- Carries one folding float arm on the hub of a buoy. Datum: the pivot axis, horizontal.
- Hub: a vertical flat 23 mm inboard, 30 mm wide, from 22 below to 22 above the datum. It has four M4 threads at ±11.5 mm sideways and ±12 mm in height.
- Arm: a fork with a 13.3 mm slot, closed 34 mm from the pivot, on a Ø8 shoulder screw. It stands 12° below level when open and folds 83° further down.
- A Ø5 lock pin crosses the fork on the arm's centreline, 16 mm from the pivot, in both positions.
- Stops: a bridge in the fork, 7 mm under the centreline and from 24 mm outward; and the fork's underside, 11 mm under the centreline.
- Two friction washers, Ø18 × Ø12 × 1, one each side; the pack should be 13.0 mm thick.
- Loads at the float, 483 mm out and 290 mm below the datum: 30 N up, or 70 N sideways.
- Lake water; 120 a year.

The side knock governs: 70 N at 483 mm is 34 N·m across the blade. A 12 mm blade of 6061 sees about 90 MPa through its pivot and lock holes. The float hangs 290 mm below the pivot, so the knock also twists the blade with 20 N·m, about 25 MPa of shear in its 23 mm waist. Even taken together the two make about 100 MPa, well under yield. The lug is milled from solid, with 3.2 mm radii in the outline's inner corners and 1.5 mm where the blade's sides meet the foot.

The blade's tail reaches 30 mm out, so the fork's bridge bears on its underside. The 30 N lift gives 14.5 N·m, or about 570 N there, and the lock pin is spared. Below the pivot a quadrant holds two Ø5.2 holes, one for each position; the 0.2 mm of play lets the pin in while the arm rests on its stop. The foot's toe is sloped to meet the folded fork.

Recesses 0.55 mm deep locate the bonded washers and bring the pack to 13.0 mm with the glue. The foot is 30 × 39 × 5, with four clearance holes.

CAD program (FreeCAD, mm):

```python
"""Hinge lug."""

import math
import FreeCAD as App
import Part
from FreeCAD import Vector

CLEAR = {2.5: 2.9, 3: 3.4, 4: 4.5}
ARM_DROP, FOLD = 12, 83  # degrees: slope of the open arm below level, and how much further down it folds
PIVOT_R = 60
PIVOT_H = 22
PIVOT_D = 8
LOCK_X = 16
LOCK_HOLE, LOCK_RIM = 5.2, 4.5  # one hole for the open arm and one for the folded; their play lets the pin in with the arm on its stop
BAR = 22  # section of the arm's fork; its underside lies half of this below the centreline
HOLE_EDGE = 0.3
BLADE_T, BLADE_TOP, BLADE_UNDER, BLADE_END, BLADE_WAIST = 12, 10, 7, 30, 11
BLADE_R, BLADE_ROOT_R, BLADE_SIDE_R = 3, 3.2, 1.5  # tail; inside corners of the outline; where the cheeks meet the foot
FOOT_W, FOOT_T, FOOT_TOP, FOOT_TOE, FOOT_SCREW_Y, FOOT_SCREW_Z = 30, 5, 17, 3, 11.5, 12
FRICTION_SEAT_D, FRICTION_SEAT = 18.2, 0.55  # each washer is bonded into a recess of the blade
HUB_H = 50
LUG_FLAT = 37
sin, cos, tan = (lambda a, f=f: f(math.radians(a)) for f in (math.sin, math.cos, math.tan))


def corners(solid, *points):
    """The edges across the lug at these points of its outline."""
    return [e for e in solid.Edges for p in points if math.dist((e.CenterOfMass.x, e.CenterOfMass.z), p) < 1e-3]


def turned(x, y, angle):
    return x * cos(angle) - y * sin(angle), x * sin(angle) + y * cos(angle)


def foot_screws():
    return [(y * FOOT_SCREW_Y, z * FOOT_SCREW_Z) for y in (-1, 1) for z in (-1, 1)]


LUG_BACK = LUG_FLAT - PIVOT_R
LUG_FACE = LUG_BACK + FOOT_T
LUG_HOLES = [((0, 0), PIVOT_D), *[(turned(LOCK_X, 0, -ARM_DROP - fold), LOCK_HOLE) for fold in (0, FOLD)]]


def on_side(point):
    return Vector(point[0], -FOOT_W / 2, point[1])


def lug_foot():
    """The hinge lug's foot, about the pivot. Its toe is the stop of the folded arm."""
    lean, toe = ARM_DROP + FOLD - 90, FOOT_TOE - PIVOT_H
    stop = lambda z: (-BAR / 2 / cos(lean) + z * tan(lean), z)
    points = [(LUG_BACK, -PIVOT_H), stop(-PIVOT_H), stop(toe), (LUG_FACE, toe), (LUG_FACE, FOOT_TOP), (LUG_BACK, FOOT_TOP)]
    outline = Part.makePolygon([on_side(p) for p in points + points[:1]])
    foot = Part.Face(outline).extrude(Vector(0, FOOT_W, 0))
    return foot.makeFillet(BLADE_ROOT_R, corners(foot, (LUG_FACE, toe)))


def lug_side():
    """Foot and blade: a tail for the open arm's stop, and a quadrant that holds both holes of the lock pin."""
    on_arm, rim = lambda x, z: turned(x, z, -ARM_DROP), LOCK_X + LOCK_RIM
    root, waist = (LUG_FACE, (BLADE_TOP - LUG_FACE * sin(ARM_DROP)) / cos(ARM_DROP)), (LUG_FACE, -BLADE_WAIST)
    tail, crook = [on_arm(BLADE_END, z) for z in (BLADE_TOP, -BLADE_UNDER)], on_arm(math.sqrt(rim ** 2 - BLADE_UNDER ** 2), -BLADE_UNDER)
    (x, z), bottom = LUG_HOLES[-1][0], turned(rim, 0, -ARM_DROP - FOLD)
    lobe, throat = (x - LOCK_RIM, z), (x - LOCK_RIM, -BLADE_WAIST)
    rim_mid = turned(rim, 0, -ARM_DROP - FOLD / 2)
    dx, dz = turned(LOCK_RIM, 0, -(ARM_DROP + FOLD + 180) / 2)
    lines = Part.makePolygon([on_side(p) for p in (lobe, throat, waist, root, *tail, crook)])
    quadrant = Part.Arc(on_side(crook), on_side(rim_mid), on_side(bottom)).toShape()
    end = Part.Arc(on_side(bottom), on_side((x + dx, z + dz)), on_side(lobe)).toShape()
    blade = Part.Face(Part.Wire([*lines.Edges, quadrant, end])).extrude(Vector(0, FOOT_W, 0))
    side = blade.fuse(lug_foot()).removeSplitter()
    side = side.makeFillet(BLADE_R, corners(side, *tail))
    return side.makeFillet(BLADE_ROOT_R, corners(side, root, waist, throat, crook))


plan = Part.makeBox(FOOT_T, FOOT_W, 2 * HUB_H, Vector(LUG_BACK, -FOOT_W / 2, -HUB_H))
plan = plan.fuse(Part.makeBox(PIVOT_R, BLADE_T, 2 * HUB_H, Vector(LUG_BACK, -BLADE_T / 2, -HUB_H))).removeSplitter()
plan = plan.makeFillet(BLADE_SIDE_R, [
    e for e in plan.Edges
    if math.dist((e.CenterOfMass.x, abs(e.CenterOfMass.y), e.CenterOfMass.z), (LUG_FACE, BLADE_T / 2, 0)) < 1e-3
])

lug = lug_side().common(plan)
lug = lug.fuse(lug_foot()).removeSplitter()

for side in (-1, 1):
    lug = lug.cut(Part.makeCylinder(FRICTION_SEAT_D / 2, FRICTION_SEAT + 1, Vector(0, side * (BLADE_T / 2 + 1), 0), Vector(0, -side, 0)))
for (x, z), d in LUG_HOLES:
    lug = lug.cut(Part.makeCylinder(d / 2, BLADE_T + 2, Vector(x, -BLADE_T / 2 - 1, z), Vector(0, 1, 0)))
    mouth = BLADE_T / 2 - FRICTION_SEAT * (d == PIVOT_D)
    for side in (-1, 1):
        lug = lug.cut(Part.makeCone(d / 2 + HOLE_EDGE, d / 2, HOLE_EDGE, Vector(x, side * mouth, z), Vector(0, -side, 0)))
for y, z in foot_screws():
    lug = lug.cut(Part.makeCylinder(CLEAR[4] / 2, FOOT_T + 2, Vector(LUG_BACK - 1, y, z), Vector(1, 0, 0)))

result = lug.removeSplitter()
Part.show(result)
```
